Two a year of these small gears turn an inspection arm by rolling round a fixed stainless gear of 126 teeth, module 1.5, with 108 mm between the axes. Measured down from the gearhead's face, the drive shaft is 10 mm in diameter with a shoulder at 4 mm and its end at 23 mm, a 3 x 3 x 14 key centred at 13.5 mm, and an M4 end screw with a 12 mm washer; the big gear's teeth lie from 14.5 to 26.5 mm, and the space below is free to 30.5 mm, where the pinion passes over a screw head. The pinion carries 8.6 N m at peak in both directions at 21 rpm, in grease, and must pass through a 31 mm hole while on its shaft, and drop into mesh from above.

Centre distance and mating gear leave 216/1.5 − 126 = 18 teeth. The tips measure 30 mm, which passes the 31 mm hole.

Bronze avoids stainless rubbing on stainless. At 60/7 = 8.57 N m the tooth force is 8.57/0.0135 = 635 N. Over the 9.5 mm where both gears have full tooth height, the root sees about 145 MPa. The key's flank in the bore sees about 130 MPa. Both occur only at peak torque.

The blank is turned from bar, broached for the key and hobbed. Above the 14 mm toothed length the body drops to 20 mm, under the 23.25 mm root, so the hob can run out. The teeth overlap the gear's face by 0.5 mm below and 1.5 mm above. A 1.5 mm chamfer at the lower end guides them into mesh.

A recess 15 mm wide and 3.5 mm deep takes washer and screw head, and the washer pulls the pinion against the shaft's shoulder.

The part in FreeCAD (millimetres):

```python
"""Pinion. z runs up from its lower end, which lies 27 mm below the gearhead's face."""

import math
import FreeCAD as App
import Part
from FreeCAD import Vector

module = 1.5
pinion_teeth = 18
backlash = 0.03
tooth_lead_in = 1.5
pinion_face, pinion_h, pinion_recess = 14, 23, 3.5
shaft_d = 10


def polar(r, angle, z=0):
    return Vector(r * math.cos(math.radians(angle)), r * math.sin(math.radians(angle)), z)


def tooth_gaps(teeth, height):
    """The gaps of an involute gear of 20 degrees, with a tooth on +x."""
    pitch_r, pressure = module * teeth / 2, math.radians(20)
    base, root, tip = pitch_r * math.cos(pressure), pitch_r - 1.25 * module, pitch_r + 1.2 * module

    def half_gap(r):
        roll = math.acos(min(base / r, 1))
        return math.degrees(math.pi / teeth / 2 + backlash / pitch_r / 2 - (math.tan(pressure) - pressure) + math.tan(roll) - roll)

    def arc(r):
        return Part.Arc(polar(r, -half_gap(r)), Vector(r, 0, 0), polar(r, half_gap(r))).toShape()

    def side_edges(side):
        """One side of the gap, from the root to the tip."""
        flank = Part.BSplineCurve()
        flank.interpolate([polar(r, side * half_gap(r)) for r in radii])
        edges = [flank.toShape()]
        if root < base:
            edges = [Part.makeLine(polar(root, side * half_gap(base)), polar(base, side * half_gap(base)))] + edges
        return edges

    radii = [max(base, root) + (tip - max(base, root)) * k / 5 for k in range(6)]
    outline = Part.Wire([arc(root)] + side_edges(1) + [arc(tip)] + side_edges(-1)[::-1])
    gap = Part.Face(outline).extrude(Vector(0, 0, height))
    return [gap.rotated(Vector(0, 0, 0), Vector(0, 0, 1), (k + 0.5) * 360 / teeth) for k in range(teeth)]


pinion_tip = module * (pinion_teeth + 2)
pinion_keyway = (3, 6.4)  # DIN 6885 keyway, its width and reach
# Half section as (radius, z), up the outside and down the bore
pinion_section = [
    (pinion_tip / 2 - tooth_lead_in, 0),
    (pinion_tip / 2, tooth_lead_in),
    (pinion_tip / 2, pinion_face),
    (20 / 2, pinion_face),
    (20 / 2, pinion_h - 0.5),
    (20 / 2 - 0.5, pinion_h),
    (shaft_d / 2 + 0.5, pinion_h),
    (shaft_d / 2, pinion_h - 0.5),
    (shaft_d / 2, pinion_recess),
    (15 / 2, pinion_recess),
    (15 / 2, 0),
]

# The section stands in a tooth gap, so that no tooth is split by a seam
seam_angle = 180 / pinion_teeth
points = [polar(r, seam_angle, z) for r, z in pinion_section]
section = Part.Face(Part.makePolygon(points + points[:1]))
pinion = section.revolve(Vector(0, 0, 0), Vector(0, 0, 1), 360)

pinion = pinion.cut(tooth_gaps(pinion_teeth, pinion_face))
keyway = Part.makeBox(pinion_keyway[1], pinion_keyway[0], pinion_h, Vector(0, -pinion_keyway[0] / 2, 0))
pinion = pinion.cut(keyway)

result = pinion
Part.show(result)
```
